At the free end of a ball screw, this part guides the shaft's 8 × 19 × 6 mm bearing, lets it move lengthwise as the screw warms, and carries an end stop for the slide. It stands in a channel 56.1 mm wide, 42.5 mm below the screw axis, on M4 screws from beneath at ±23.5 mm; a polyurethane buffer with an M4 stud, 8 mm long, belongs 21 mm above the axis on the inner face, and a slide 36 mm wide runs through underneath, reaching to 16 mm below the axis. If the motor stalls, the buffer is pushed with 570 N; yearly need 400, in dry dust.

The bearing load is small here; the stop sets the strength. A push of 570 N, 63.5 mm above the feet, makes 36 N m. Two legs 9 mm wide and 10 mm thick then see about 121 MPa, under half the yield of 6061-T6.

The screws fare worse. They stand 5 mm from the tipping edge, so each is pulled with about 3.6 kN and has to be tightened fully. A thicker foot would ease that, at the cost of length in the drive.

The 19 mm bore goes straight through with no shoulder, so the bearing can slide. An arch 38 mm wide, ending 15 mm below the axis, lets the slide pass. The buffer's thread also goes right through. Everything is machined from one side; only the foot threads need a second set-up.

CAD program (OpenSCAD, mm):

```openscad
// Floating block.

$fn = 96;

PITCH = 0.7;  // M4
RUN_OUT = 2;  // pitches of drilled hole under a thread
LEAD_IN = 0.5;
BOX_H = 105;
BOX_Z = 71.5;
WALL = 2.5;
BOTTOM_Z = BOX_Z - BOX_H / 2;
FLOOR_Z = BOTTOM_Z + WALL;
BEARING_698 = [8, 19, 6, 11.5];
SCREW_Z = 70;
PLATE_T = 8;
CHANNEL_W = 56;
CHANNEL_DEPTH = 2;
PLATE_Z = FLOOR_Z + PLATE_T;
CHANNEL_Z = PLATE_Z - CHANNEL_DEPTH;
AXIS_H = SCREW_Z - CHANNEL_Z;
BLOCK_TOP = 28;
BLOCK_SCREW_X = 23.5;
BLOCK_THREAD = 12;
ARCH_W = 38;
ARCH_R = 3;
BLOCK_ARCH = 15;
FLOAT_T = 10;
BUFFER_RISE = 21;
EPS = 0.01;

module drilled(d, depth) {
    translate([0, 0, -depth])
        cylinder(d = d, h = depth + EPS);
}

module tapped(d, depth) {
    drilled(d, depth);
    drilled(d - PITCH, depth + RUN_OUT * PITCH);
}

module led_in(d, depth, lead = LEAD_IN) {
    drilled(d, depth);
    translate([0, 0, -lead])
        cylinder(r1 = d / 2, r2 = d / 2 + lead + EPS, h = lead + EPS);
}

// A block that stands on two legs in the drive plate's channel, about the screw's axis.
module pedestal(top, thickness, arch = BLOCK_ARCH) {
    difference() {
        linear_extrude(thickness, center = true)
            difference() {
                translate([-CHANNEL_W / 2, -AXIS_H])
                    square([CHANNEL_W, top + AXIS_H]);
                translate([0, -AXIS_H])
                    offset(r = ARCH_R) offset(delta = -ARCH_R)
                        square([ARCH_W, 2 * (AXIS_H - arch)], center = true);
            }
        for (x = [-BLOCK_SCREW_X, BLOCK_SCREW_X])
            translate([x, -AXIS_H, 0])
                rotate([90, 0, 0])
                    tapped(4, BLOCK_THREAD);
    }
}

difference() {
    pedestal(BLOCK_TOP, FLOAT_T);
    translate([0, 0, FLOAT_T / 2]) {
        led_in(BEARING_698[1], FLOAT_T + EPS);  // H7 seat of a 698 bearing
        translate([0, BUFFER_RISE, 0])
            drilled(4, FLOAT_T + EPS);
    }
}
```
